The contact that touches the chip, at the front of a spring pin. Sizes in mm.

- Chip: soft metal pads with a thin oxide. The contact lands with 0.15 N and presses with up to 0.28 N, carrying about 0.9 A in 1 ms pulses, 100,000 times. Chips are at up to 125 °C.
- Guide: a 0.55 bore that narrows to a 0.4 hole. The plunger must stop at that step, and its end must then stand 2.1 beyond it.
- Barrel behind it: a tube 0.5 outside and 0.42 inside, whose last 0.4 is crimped onto the plunger down to 0.33. The crimp must hold both ways.
- Spring, 0.38 outside, pushes on the rear end inside the barrel.

Each head has 357 of these, so 71,400 a year.

It has to be hard at the tip, conduct well and come off a lathe in tens of thousands. Beryllium copper rod, already hardened, does all three. The plunger is turned in one pass and gold plated over nickel.

The shaft is 0.3 mm, which passes the 0.4 mm hole freely and carries 0.9 A at 0.9/0.071 = 13 A/mm², acceptable in 1 ms pulses. Its end is a full half-sphere, so it meets the pad the same way when it leans a little.

A collar of 0.5 mm, 0.2 mm thick, stops at the step; from its front the shaft stands out 2.1 mm. Behind it a 0.33 mm neck, 0.4 mm long, takes the crimp, and a 0.39 mm spigot keeps the barrel from pulling off. Collar and spigot hold the crimp between them. The spigot's flat end is the spring's seat. The whole is 2.9 mm long.

The part in FreeCAD (millimetres):

```python
"""Tip plunger."""

import FreeCAD as App
import Part
from FreeCAD import Vector

SHAFT_D = 0.3
FULL_STROKE = 1.2
PIN_L = 11
BARREL_L = 6.7
SPIGOT_D, SPIGOT_L, NECK_D, NECK_L, COLLAR_D, COLLAR_L = 0.39, 0.2, 0.33, 0.4, 0.5, 0.2
REAR_GUIDE_L = 0.8
BARREL_Z = REAR_GUIDE_L + FULL_STROKE
TIP_Z = BARREL_Z + BARREL_L - NECK_L - SPIGOT_L
TIP_L = PIN_L - TIP_Z


def turned(*profile):
    """A solid of revolution about z, from (diameter, z) corners."""
    points = [Vector(d / 2, 0, z) for d, z in profile]
    ends = [Vector(0, 0, profile[-1][1]), Vector(0, 0, profile[0][1])]
    face = Part.Face(Part.makePolygon(points + ends + points[:1]))
    return face.revolve(Vector(0, 0, 0), Vector(0, 0, 1), 360)


def plunger(length, *tail):
    """A round-tipped shaft on a tail of this profile."""
    d = tail[-1][0]
    centre = length - d / 2
    pin = turned(*tail, (d, centre))
    tip = Part.makeSphere(d / 2, Vector(0, 0, centre), Vector(0, 0, 1), 0, 90, 360)
    return pin.fuse(tip).removeSplitter()


collar = SPIGOT_L + NECK_L

result = plunger(TIP_L, (SPIGOT_D, 0), (SPIGOT_D, SPIGOT_L), (NECK_D, SPIGOT_L), (NECK_D, collar),
                 (COLLAR_D, collar), (COLLAR_D, collar + COLLAR_L), (SHAFT_D, collar + COLLAR_L))
Part.show(result)
```
